The hatch of a small floating robot needs a stiff frame on the hull, which is 3 mm plastic with a 416.6 mm round opening and is flat out to radius 261. The frame is bedded on it in elastic sealant, without screws. Take the hull's top as height 0 and its axis as centre. A soft seal, 14 wide about radius 206.5, must land on a level rim at height 12.5. The lid's ring covers everything beyond radius 214.5 from height 13 up. Its hinge turns on 4 mm pins at x = 246, height 8, with lugs between 31.7 and 39.7 to either side. Two gas springs push 50 N each on M3 shoulder screws at x = 80, height 9.5, seated 225.5 to either side. Opposite the hinge a latch pulls up with 50 N at height −5, under the opening's edge. Salt spray is constant. Five are made a year.

The seal is squeezed by only a few millimetres, so the rim must be flat and the hinge must stand true to it. Milling everything from one 6061 plate gives that in few set-ups, and five a year would not repay a casting pattern. A 3 mm wall between radii 205 and 208 drops through the opening: its top is the rim, and its lower edge, at −5, is what the latch hooks under. A 2.5 mm flange reaches out to radius 255. It covers most of the flat plastic and brings hinge and latch loads close to the stiff shoulder. Two 8 mm knuckles stand just outside the hinge lugs, and two small feet take the spring screws. All end at height 12.5, half a millimetre under the ring. A 2.5 mm bevel on the knuckles clears the ring as it swings. I anodise the part against salt, and break the flange's outer edge, which hands meet, by 0.3 mm. The wall's edges, above and below, are broken by as much: left sharp, they could cut hands that reach in past them, and the upper two would bite into the seal. The seal keeps 2.4 mm of level rim to land on.

CAD program (build123d, mm):

```python
"""Coaming. Its rim is faced flat, and its knuckles stand true to the rim. Heights here count from 100 below the hull's top."""

from build123d import *

EDGE_BREAK = 0.3  # on the flange's outer edge and the wall's four, which hands and the seal meet
HULL_TOP = 100
COAMING_EDGE_R, COAMING_FLANGE = 255, 102.5  # the frame under the ring; it ends 6 short of the hull's stiff shoulder
COAMING_R, COAMING_T, COAMING_SKIRT, COAMING_TOP = 208, 3, 95, 112.5  # its wall stands in the hull's opening
HINGE_X = 246
HINGE_Y = 40
HINGE_Z = 108
HINGE_T = 8
HINGE_PIN = 4
KNUCKLE_X = (226, 250)
KNUCKLE_BEVEL = 2.5
STAY_X = 80
STAY_Y = 228
STAY_Z = 109.5
EYE_L = 12
STAY_PIN_L = 5
UP = (Align.CENTER, Align.CENTER, Align.MIN)


def cross_bore(d, start, way, depth, mode=Mode.SUBTRACT):
    with Locations(Plane(start, z_dir=way)):
        Cylinder(d / 2, depth, align=UP, mode=mode)


def outline(points, plane=Plane.XY):
    """A sketch through corners; a third number rounds that corner."""
    with BuildSketch() as sketch:
        with BuildLine():
            Polyline(*[p[:2] for p in points], close=True)
        make_face()
        for x, y, radius in [p for p in points if len(p) == 3]:
            fillet(sketch.vertices().sort_by_distance((x, y, 0))[0], radius)
    face = sketch.face()
    return plane * (face if face.normal_at().Z > 0 else -face)


def spin(points, mode=Mode.ADD):
    """Revolves (radius, height) corners about z."""
    revolve(outline(points, Plane.XZ), Axis.Z, mode=mode)


def prism(sketch, z0, z1, mode=Mode.ADD):
    extrude(Pos(0, 0, z0) * sketch, z1 - z0, dir=(0, 0, 1), mode=mode)


def slab(length, width, corner, at=(0, 0)):
    return outline([(at[0] + i * length / 2, at[1] + j * width / 2, corner) for i, j in ((-1, -1), (1, -1), (1, 1), (-1, 1))])


SIDES = (-1, 1)
COAMING_BORE_R = COAMING_R - COAMING_T
COAMING_PROFILE = [(COAMING_BORE_R, COAMING_SKIRT + EDGE_BREAK), (COAMING_BORE_R + EDGE_BREAK, COAMING_SKIRT), (COAMING_R - EDGE_BREAK, COAMING_SKIRT), (COAMING_R, COAMING_SKIRT + EDGE_BREAK),
                   (COAMING_R, HULL_TOP), (COAMING_EDGE_R, HULL_TOP), (COAMING_EDGE_R, COAMING_FLANGE - EDGE_BREAK), (COAMING_EDGE_R - EDGE_BREAK, COAMING_FLANGE), (COAMING_R, COAMING_FLANGE),
                   (COAMING_R, COAMING_TOP - EDGE_BREAK), (COAMING_R - EDGE_BREAK, COAMING_TOP), (COAMING_BORE_R + EDGE_BREAK, COAMING_TOP), (COAMING_BORE_R, COAMING_TOP - EDGE_BREAK)]
KNUCKLE_Y = HINGE_Y + HINGE_T / 2
STAY_FACE = STAY_Y - STAY_PIN_L / 2  # the shoulder screws seat on it
STAY_LUG_Y = STAY_FACE - HINGE_T / 2


def coaming_posts():
    """The hinge's two knuckles, and a foot for each stay."""
    back, front = KNUCKLE_X
    return [slab(length, HINGE_T, 0.5, (x, side * y)) for length, x, y in ((front - back, (back + front) / 2, KNUCKLE_Y), (EYE_L, STAY_X, STAY_LUG_Y)) for side in SIDES]


front = KNUCKLE_X[1]
with BuildPart() as part:
    spin(COAMING_PROFILE)
    for post in coaming_posts():
        prism(post, COAMING_FLANGE, COAMING_TOP)
    bevel = outline([(front - KNUCKLE_BEVEL, COAMING_TOP), (front, COAMING_TOP - KNUCKLE_BEVEL), (front, COAMING_TOP)], Plane.XZ)
    extrude(bevel, HINGE_Y + HINGE_T, both=True, mode=Mode.SUBTRACT)  # clears the ring as it swings
    for side in SIDES:
        cross_bore(HINGE_PIN, (HINGE_X, side * HINGE_Y, HINGE_Z), (0, side, 0), HINGE_T)
        cross_bore(3, (STAY_X, side * STAY_FACE, STAY_Z), (0, -side, 0), HINGE_T)

result = part.part
```
